- Makes a toy quadcopter's cell into a pack that a child slides in and out, never touching a wire. 100,000 a year.
- Datum: craft's centre axis, floor at z = 0, rear +y.
- Cell: 20 x 7 mm, shoulder at y 16.5, underside at z 9.2, with a neck 16 x 2 x 4.5 mm and two 1.1 mm wires. It is glued in.
- Bay: 21 mm wide, floor at z 9.2, open at the rear.
- Plug: 4.7 x 6.8 x 3.3 mm with a flange 5.6 mm wide, axis at z 19.2. It enters a socket by 4.6 mm; the socket's mouth is at y 21.5. It too is glued in, and the glue covers its live solder tails.
- Under the hub's belly (z 8.2) hang two lugs 1.2 mm deep, inner faces at x ±2.4, front faces at y 14.3.
- A camera case ends at y 11.6. Its aerial, 0.6 mm thick, runs on at x 3.4, z 6.4 to y 26.7. A lip overhead reaches y 26.2.
- Released with two fingers, many times.

The pack must plug in, shut the bay and latch in one push, so one ABS moulding does all three.

The body is a half oval, 20.2 mm wide and hollow toward the cell, with walls of 1.1 to 1.2 mm. It takes the neck and wires and ends at y 26, still under the lip. A tower on top holds the plug. The plug drops in from above, and its flange sits in a groove that takes the push and the pull.

Below, two blades 1.1 mm thick run forward under the belly. Their 0.6 mm barbs pass the lugs and catch with 0.5 mm of overlap and 0.3 mm of end slack. To let go, each blade moves about 0.32 mm at the finger ridge, 7.4 mm from its root: 1.5 x 2,200 x 1.1 x 0.32 / 7.4² = 21 MPa. Sharp corners between the blades and the stem behind them would about double the stress to 42 MPa, near ABS's yield, and the blades would crack in time. So each root has a 0.5 mm fillet on both sides, which leaves about 1.2 x 21 = 25 MPa, and ABS bears that repeatedly. Stops between the blades meet after 0.4 mm each, so a hard pinch cannot snap them: it brings 25 x 0.4 / 0.32 = 31 MPa, where 0.5 mm would bring 39 MPa, near yield again.

The camera's aerial passes only 0.3 mm outside one ridge, so the finger there squeezes and drags it at each release. A finger some 10 mm thick fills the room from the ridge, at x 2.8, to x 12.8, which is all the width behind that half of the case. The camera case's designer is therefore asked to let the aerial out through the case's side, at x 12.5, y 4.5, by a notch in the rim 1 mm wide and 0.6 mm deep in place of the one behind, so that it stands out sideways, out of the grip. The cap needs no change for this, but until the case has that notch, the finger still drags the aerial.

CAD program (CadQuery, mm):

```python
"""Battery cap. Glued on the cell's neck, it shuts the bay, carries the plug and clips under the hub. Pinched by its blades, it draws plug and cell out together."""

import math
import cadquery as cq

WALL = 1
PLAY, ROOM = 0.05, 0.1  # a side: where pieces locate, and where they only pass
LEAST_DRAFT = 0.6
HUB_WALL = 1.1
HUB_LOW = 8.2
CELL_H = 7
CELL_END = 16.5
BAY_H = CELL_H + 0.7
BAY_LOW = HUB_LOW + WALL
LUG_FRONT = 14.3
DECK_Z = BAY_LOW + BAY_H
BOARD_Z, BOARD_T = DECK_Z + WALL, 0.8
BOARD_TOP = BOARD_Z + BOARD_T
FLANGE_OVER = 0.9
BT_PIN = 1
BT_PLUG = (4.7, 6.8, 3.3)
BT_DEPTH = 4.6
BT_FLANGE = 0.9
BT_TAIL = 1
BT_MOUTH, BT_Z = 21.5, BOARD_TOP + BT_PIN / 2  # the socket lies in a notch of the board and opens rearward
CAP_HALF, CAP_REAR, CAP_WALL = 10.1, 26, 1.2
CAP_LOW, CAP_TOP = BAY_LOW + ROOM, BAY_LOW + CELL_H - ROOM
TOWER_HALF, TOWER_TOP, WIRE_SLOT_W = 3.9, 21.3, 3.4
CLIP_HALF, CLIP_T, CLIP_LOW, CLIP_TIP, CLIP_ROOT, CLIP_BARB = 2.3, 1.1, 3.6, 12.1, 24.3, 0.6
CLIP_GRIP_Y, CLIP_STOP_GAP, CLIP_SLACK, CLIP_FILLET = 16.9, 0.8, 0.3, 0.5


def lean(height, degrees=LEAST_DRAFT):
    return height * math.tan(math.radians(degrees))


def drafted(plan, height, degrees=LEAST_DRAFT):
    """A plan drawn out along z, up or down, with sharp corners; it narrows by the draft."""
    start = plan.val()
    end = start.offset2D(-lean(abs(height), degrees), "intersection")[0].translate(cq.Vector(0, 0, height))
    return cq.Workplane(obj=cq.Solid.makeLoft([start, end]))


def cap_column(inset, low, high, taper=LEAST_DRAFT):
    """The cap's half-oval plan, from the cell's shoulder rearward; it is widest at the cap's top."""
    less_low, less_high = (inset + lean(abs(z - CAP_TOP), taper) for z in (low, high))
    column = (
        cq.Workplane("XY", origin=(0, CELL_END, low))
        .ellipse(CAP_HALF - less_low, CAP_REAR - CELL_END - less_low)
        .workplane(offset=high - low)
        .ellipse(CAP_HALF - less_high, CAP_REAR - CELL_END - less_high)
        .loft()
    )
    rearward = cq.Workplane("XY", origin=(0, CELL_END, 0)).box(2 * CAP_REAR, CAP_REAR, CAP_REAR, centered=(True, False, False))
    return column.intersect(rearward)


def cap_room():
    """It takes the cell's neck and its wires, and is open toward the cell."""
    low, high, draft = CAP_LOW + HUB_WALL, CAP_TOP - HUB_WALL, lean(CAP_REAR - CELL_END)
    profile = (
        cq.Workplane("YZ")
        .polyline([(CELL_END, low), (CAP_REAR, low + draft), (CAP_REAR, high - draft), (CELL_END, high)])
        .close()
        .extrude(CAP_HALF, both=True)
    )
    return cap_column(CAP_WALL, CAP_LOW, CAP_TOP, 0).intersect(profile)


def plug_seat():
    """The plug drops in from above, its flange in a groove; its wires pass through the slot below it."""
    width, length, height = BT_PLUG
    tail, floor = BT_MOUTH + length - BT_DEPTH, BT_Z - height / 2 - PLAY

    def pocket(wide, front, rear, low):
        plan = cq.Workplane("XY", origin=(0, (front + rear) / 2, low)).rect(wide, rear - front)
        return drafted(plan, TOWER_TOP - low, -LEAST_DRAFT)

    return (
        pocket(width + 2 * ROOM, CELL_END, tail, floor)
        .union(pocket(width + FLANGE_OVER + 2 * ROOM, tail - BT_FLANGE - PLAY, tail + PLAY, floor))
        .union(pocket(WIRE_SLOT_W, CELL_END - 1, tail + BT_TAIL + PLAY, CAP_TOP - CAP_WALL - ROOM))
    )


def clip_gap():
    """The gap between the cap and its blades, which takes the bay's sill."""
    front = CLIP_TIP - 1
    return (
        cq.Workplane("YZ")
        .polyline([(CLIP_ROOT, HUB_LOW), (CLIP_ROOT, CAP_LOW), (front, CAP_LOW), (front, HUB_LOW - lean(CLIP_ROOT - front))])
        .close()
        .extrude(CLIP_HALF + 1, both=True)
    )


def cap_clip():
    """One of the two blades under the belly: a barb at its tip, a ridge for finger or thumb, and a stop against over-bending."""
    top, catch, inner, crest = HUB_LOW, LUG_FRONT - CLIP_SLACK, CLIP_HALF - CLIP_T, CLIP_HALF + CLIP_BARB
    draft = lean(top - CLIP_LOW)
    plan = (
        cq.Workplane("XY", origin=(0, 0, top))
        .polyline([
            (inner - draft, CLIP_TIP),
            (CLIP_HALF - 0.2, CLIP_TIP),
            (crest, catch - 0.4),
            (crest, catch),
            (CLIP_HALF + draft / 2, catch),
            (CLIP_HALF + draft / 2, CLIP_ROOT + ROOM),
            (inner - draft, CLIP_ROOT + ROOM),
        ])
        .close()
    )
    ridge = cq.Solid.makeCone(CLIP_BARB - draft, CLIP_BARB, top - CLIP_LOW, pnt=cq.Vector(CLIP_HALF - ROOM, CLIP_GRIP_Y, CLIP_LOW))
    stop = (
        cq.Workplane("XY", origin=(CLIP_STOP_GAP / 2, CLIP_GRIP_Y, top - 2.5))
        .box(inner + ROOM - CLIP_STOP_GAP / 2, HUB_WALL, 2.5, centered=(False, True, False))
    )
    return drafted(plan, CLIP_LOW - top).union(cq.Workplane(obj=ridge)).union(stop)


tower_plan = (
    cq.Workplane("XY", origin=(0, BT_MOUTH + ROOM + CAP_REAR / 2, CAP_TOP))
    .rect(2 * TOWER_HALF + 2 * lean(TOWER_TOP - CAP_TOP), CAP_REAR)
)
tower = cap_column(0, CAP_TOP, TOWER_TOP).intersect(drafted(tower_plan, TOWER_TOP - CAP_TOP))

stem_plan = (
    cq.Workplane("XY", origin=(0, CLIP_ROOT - ROOM + CAP_REAR / 2, CAP_LOW))
    .rect(2 * (CLIP_HALF + CLIP_BARB), CAP_REAR)
)
clip = cap_clip()
stem = (
    cap_column(0, CLIP_LOW, CAP_TOP)
    .intersect(drafted(stem_plan, CLIP_LOW - CAP_LOW))
    .union(clip)
    .union(clip.mirror("YZ"))
    .cut(clip_gap())
)
# the blades' roots are rounded on both sides, so that they bear repeated release
stem = stem.edges(
    cq.selectors.BoxSelector(
        (-CLIP_HALF - ROOM, CLIP_ROOT - ROOM, CLIP_LOW + WALL),
        (CLIP_HALF + ROOM, CLIP_ROOT + ROOM, HUB_LOW - WALL),
    )
).fillet(CLIP_FILLET)

result = (
    cap_column(0, CAP_LOW, CAP_TOP)
    .union(tower)
    .union(stem)
    .cut(cap_room())
    .cut(plug_seat())
)
```
